This part is the bed for a robot's 25 kg tote, whose 570 x 370 foot lies across the robot, centred at x -180 (x forward from the axle, heights from the floor). The foot is a 2.5 rim round a hollow 4 deep, which clears the 2.2 high heads of the screws into the rails. Below are 30 mm rails, top at 708: two at y ±228.5 from x -315 to 130, with M4 nuts at x -262.5, -92.5 and 77.5, and a cross rail with one at (-300, 0). Posts at x 130 have M4 nuts at y ±228.5, 735 high. Outer walls are screwed to it from outside: inner faces at y ±318 with M4 screws at x -168.5 ±64, ±170 and ±242, 789 high, and at x -432 with two at y ±110, 750 high. Four corner guides at x -383 and 23, y ±303 take two M4 each, 6.5 and 38 inward; a stop is screwed on from below at x -405, y 0 and ±200. Fifty a year.

The tote's weight goes to the rails, but the pan must also reach well past them and hold the outer walls. One sheet folded up on all four sides does both, as the folds stiffen the overhangs. I choose 2 mm DC01 steel, laser-cut, bent, brushed and coated.

Between the rails' inner edges the span is 427, which carries at most 250 x 427 / 570 = 187 N. Treated as a plain strip, it sees 187 x 427 / 8 / (370 x 2² / 6) = 40 MPa, which is low for this steel.

The sides rise to 809, past their screws at 789. The end rises to 762, and the front to 778.5 against the posts. The four upstands don't meet, so no corner needs welding.

Walls and guides are fitted from one side only, so their screws get self-clinching M4 nuts in 5.4 holes. An M4 clinch nut needs about 7 from its middle to the sheet's edge, or the edge bulges and the nut holds poorly. A straight edge at x -416 would leave the rearmost nut in each side, at x -410.5, only 5.5. So from 772 up each side runs 3 further back, to x -419, which gives 8.5. Lower down it stays at x -416, clear of the outer end wall's top lip, which reaches x -418 at 768 high. The screws into rails and posts, and those up into the stop, pass through plain 5 mm holes. Edges are broken 0.3 for hands.

The part in CadQuery (millimetres):

```python
"""Tote pan."""

import cadquery as cq

SKIN_T = 1.5
EDGE_BREAK = 0.3
CABINET_SIDE = 245
CABINET_SEAM = 130
CABINET_TOP = 780
TUBE = 30
POST_Y = CABINET_SIDE - SKIN_T - TUBE / 2
REAR_POST_X = -300
ARM_PLATE_TOP = CABINET_TOP - SKIN_T
POST_HOLES_Z = (470, 610, 735)
RAIL_HOLES_X = (-170, 0, 170)
TOTE_X = -180
TOTE_Z = 710
TOTE_L = 600
TOTE_W = 400
TRAY_X, TRAY_SIDE, TRAY_Z, TRAY_T, TRAY_R = (-434, 97), 320, (490, 813), 2, 2
TRAY_SCREWS_X, TRAY_SCREW_Z = (-242, -170, -64, 64, 170, 242), 789  # x from the wall's middle
END_TOP = 768
END_LIP = 16
END_SCREWS_Y = (-110, 110)
END_SCREW_Z = 750
CORNER_LIP = 28
NUT_TAB = 3  # how much further back the sides run behind their rearmost nuts
RAIL_TOP = TOTE_Z - TRAY_T
RAIL_X = (REAR_POST_X - TUBE / 2, CABINET_SEAM)
STOP_BACK = -417
STOP_FOOT = 21
STOP_SCREWS_Y = (-200, 0, 200)
GUIDE_PLAY = 3
GUIDE_L = 50
GUIDE_FOOT = 13
CLINCH_NUT = {4: (5.4, 7.9, 2), 6: (8.7, 11, 4)}  # hole, body and height
CLINCH_HOLE = CLINCH_NUT[4][0]


def corners(dx, dy, x=0, y=0):
    return [(x + i * dx / 2, y + j * dy / 2) for i in (-1, 1) for j in (-1, 1)]


def both_sides(points):
    return [(x, side * y) for x, y in points for side in (-1, 1)]


def block(x0, x1, side, z0, z1):
    """A block reaching equally far to both sides."""
    return (
        cq.Workplane("XY", origin=(x0, 0, z0))
        .box(x1 - x0, 2 * side, z1 - z0, centered=(False, True, False))
    )


def holes(plane, origin, points, d, depth=TRAY_T):
    return cq.Workplane(plane, origin=origin).pushPoints(points).circle(d / 2).extrude(depth)


RAIL_MID = sum(RAIL_X) / 2
TRAY_MID = sum(TRAY_X) / 2
TRAY_BACK = TRAY_X[0] + TRAY_T
PAN_SCREWS = both_sides([(RAIL_MID + x, POST_Y) for x in RAIL_HOLES_X]) + [(REAR_POST_X, 0)]
STOP_SCREWS = [(STOP_BACK + STOP_FOOT - 9, y) for y in STOP_SCREWS_Y]
GUIDE_DX, GUIDE_DY = TOTE_W + 2 * GUIDE_PLAY, TOTE_L + 2 * GUIDE_PLAY
GUIDE_END = 2 * (GUIDE_L - 12)
GUIDE_SCREWS = (
    corners(GUIDE_DX - GUIDE_FOOT, GUIDE_DY - GUIDE_END, TOTE_X)
    + corners(GUIDE_DX - GUIDE_END, GUIDE_DY - GUIDE_FOOT, TOTE_X)
)


def tote_pan_sheet():
    side, low, room = TRAY_SIDE - TRAY_T, RAIL_TOP, END_LIP
    floor, outer_r = low + TRAY_T, TRAY_R + TRAY_T

    # floor and side walls
    back, front, top = TRAY_BACK + room, TRAY_X[1] - 4, TRAY_Z[1] - 4
    sides = (
        block(back, front, side, low, top).edges("|X and <Z").fillet(outer_r)
        .cut(block(back, front, side - TRAY_T, floor, top).edges("|X and <Z").fillet(TRAY_R))
    )

    tab_low, tab_top = END_TOP + 4, TRAY_Z[1] - 4  # the tabs stay above the end wall's lip
    tabs = (
        cq.Workplane("XY", origin=(back - NUT_TAB / 2, 0, (tab_low + tab_top) / 2))
        .pushPoints([(0, TRAY_T / 2 - side), (0, side - TRAY_T / 2)])
        .box(NUT_TAB, TRAY_T, tab_top - tab_low)
    )

    # rear end wall
    end_side, end_top = TRAY_SIDE - CORNER_LIP - 4, END_TOP - 6
    rear_wall = (
        block(TRAY_BACK, TRAY_MID, end_side, low, end_top).edges("<X and <Z").fillet(outer_r)
        .cut(block(TRAY_BACK + TRAY_T, TRAY_MID, end_side, floor, end_top).edges("<X and <Z").fillet(TRAY_R))
    )

    # front wall
    front_wall = (
        block(TRAY_MID, CABINET_SEAM, CABINET_SIDE, low, ARM_PLATE_TOP).edges(">X and <Z").fillet(outer_r)
        .cut(block(TRAY_MID, CABINET_SEAM - TRAY_T, CABINET_SIDE, floor, ARM_PLATE_TOP).edges(">X and <Z").fillet(TRAY_R))
    )

    return sides.union(tabs).union(rear_wall).union(front_wall)


def is_rim(edge):
    """Neither an edge across the sheet's thickness nor a line along a bend."""
    along_bend = edge.Length() > 100 and edge.Center().z < RAIL_TOP + TRAY_T + TRAY_R + 0.1
    return edge.Length() > TRAY_T + 0.1 and not along_bend


result = (
    tote_pan_sheet()
    .edges().filter(is_rim).chamfer(EDGE_BREAK)
    # floor
    .cut(holes("XY", (0, 0, RAIL_TOP), PAN_SCREWS + STOP_SCREWS, 5))
    .cut(holes("XY", (0, 0, RAIL_TOP), GUIDE_SCREWS, CLINCH_HOLE))
    # front wall
    .cut(holes("YZ", (CABINET_SEAM - TRAY_T, 0, 0), [(side * POST_Y, POST_HOLES_Z[-1]) for side in (-1, 1)], 5))
    # rear end wall
    .cut(holes("YZ", (TRAY_BACK, 0, 0), [(y, END_SCREW_Z) for y in END_SCREWS_Y], CLINCH_HOLE))
    # both side walls
    .cut(holes("XZ", (0, TRAY_SIDE, 0), [(TRAY_MID + x, TRAY_SCREW_Z) for x in TRAY_SCREWS_X], CLINCH_HOLE, 2 * TRAY_SIDE))
)
```
